A cable connector clamps its wire with a swinging leg, which you are to design. Origin: the pivot axis. Forward is away from the cable; mm.

The pivot is a pair of 1.2 holes in two copper walls, 4.9 apart inside and 6.1 outside. Between them runs a round trough of radius 2.45, its floor 7.5 below the pivot. The walls' front edges stop the leg at 78 degrees below horizontal. A trigger holds it cocked at 28 degrees by two hooks under the tip, 5.6 forward and 3.4 down, each 1.3 to 2.35 off centre. A 3.9 gauge must then pass beneath.

A coil spring lies round the walls, 11.5 outside, of 1.2 wire, its axis 3.75 below the pivot. Its end stands 4.8 forward when cocked and pushes rearward with 49 N, less 3.9 N for each mm that it then moves rearward. The housing's bore on that axis is 12.1 at the coil's cocked end and 12.2 at the pivot.

Strands of 4 or 6 mm² must hold against rearward pulls of 60 and 80 N. One operation only; 1,000,000 a year.

The pull should tighten the clamp, so the leg has to meet the strands steeply. At 6.5 mm long it stands at about 57 degrees on packed 6 mm² and 67 on 4 mm².

Its tongue is 4.7 wide, to swing between the walls, with the tip's corners cut to suit the round trough. Ears 0.9 wide, cut from the same strip, turn in the 1.2 holes.

A yoke passes over the walls and ends in two horns bent down to meet the coil. Their lever about the pivot grows from 3.2 mm when cocked to 4.3 on 6 mm², which makes up for the spring's fading force. The rounded horns slide on the coil as the leg swings.

The strip is 0.7 mm stainless 420, stamped, bent and hardened to 48 HRC. On the wire, about 27 N square to the tip bends the tongue at the yoke with 27 x 3.2 / (4.7 x 0.7² / 6) = 225 MPa, which is little for this steel. It is not tumbled, so the biting edge stays sharp.

The model, in CadQuery:

```python
"""Clamp leg. The tongue swings in the trough; two rounded horns straddle the walls and take the spring's push.
Drawn flat and upside down: x runs from the pivot axis to the tip, and +z is the side toward the wire."""

import math

import cadquery as cq

PLAY = 0.1
BAND_T = 0.4
BAND_R = 2.05
CONTACT_T = 0.6
CORNER_R = 0.3
TROUGH_R = BAND_R + BAND_T
CONTACT_R, INSIDE_Y = TROUGH_R + CONTACT_T, TROUGH_R - PLAY
PIVOT_W = 0.9
LEG_T = 0.7
LEG_L = 6.5
TIP_CORNER = 0.4
YOKE_FROM, YOKE_TO, HORN_Y, HORN_W = 1.7, 3.3, 3.6, 1.8
HORN_AT, HORN_R, HORN_ANGLE, HORN_RUN = 4.2, 1.05, 70, 0.75


def mirrored(half):
    return half + [(x, -y) for x, y in half[::-1]]


def bent(x, y, thickness, radius, angle, run):
    """The side view, at y, of a strip that bends toward +z at x and runs on straight."""
    def on_bend(r, degrees):
        a = math.radians(degrees)
        return x + r * math.sin(a), radius + thickness / 2 - r * math.cos(a)

    outer = radius + thickness
    return (
        cq.Workplane("XZ", origin=(0, y, 0))
        .moveTo(*on_bend(outer, 0))
        .threePointArc(on_bend(outer, angle / 2), on_bend(outer, angle))
        .polarLine(run, angle)
        .polarLine(thickness, angle + 90)
        .polarLine(run, angle + 180)
        .threePointArc(on_bend(radius, angle / 2), on_bend(radius, 0))
        .close()
    )


def leg_edge(horn_end):
    """Half the flat of the leg: ear, yoke, horn and tongue."""
    ear, wide = PIVOT_W / 2, HORN_Y + HORN_W
    return [(-ear, CONTACT_R), (ear, CONTACT_R), (ear, INSIDE_Y), (YOKE_FROM, INSIDE_Y), (YOKE_FROM, HORN_Y + HORN_W / 2), (HORN_AT - 0.2, wide), (horn_end, wide),
            (horn_end, HORN_Y), (YOKE_TO, HORN_Y), (YOKE_TO, INSIDE_Y), (LEG_L - 2 * TIP_CORNER, INSIDE_Y), (LEG_L, INSIDE_Y - TIP_CORNER)]


flat = (
    cq.Workplane("XY")
    .polyline(mirrored(leg_edge(HORN_AT)))
    .close()
    .extrude(LEG_T / 2, both=True)
    .edges("|Z")
    .edges(cq.selectors.BoxSelector((YOKE_FROM - PLAY, -LEG_L, -LEG_T), (YOKE_TO + PLAY, LEG_L, LEG_T)))
    .fillet(CORNER_R)
)
horn = bent(HORN_AT, HORN_Y, LEG_T, HORN_R, HORN_ANGLE, HORN_RUN).extrude(-HORN_W)

result = flat.union(horn).union(horn.mirror("XZ"))
```
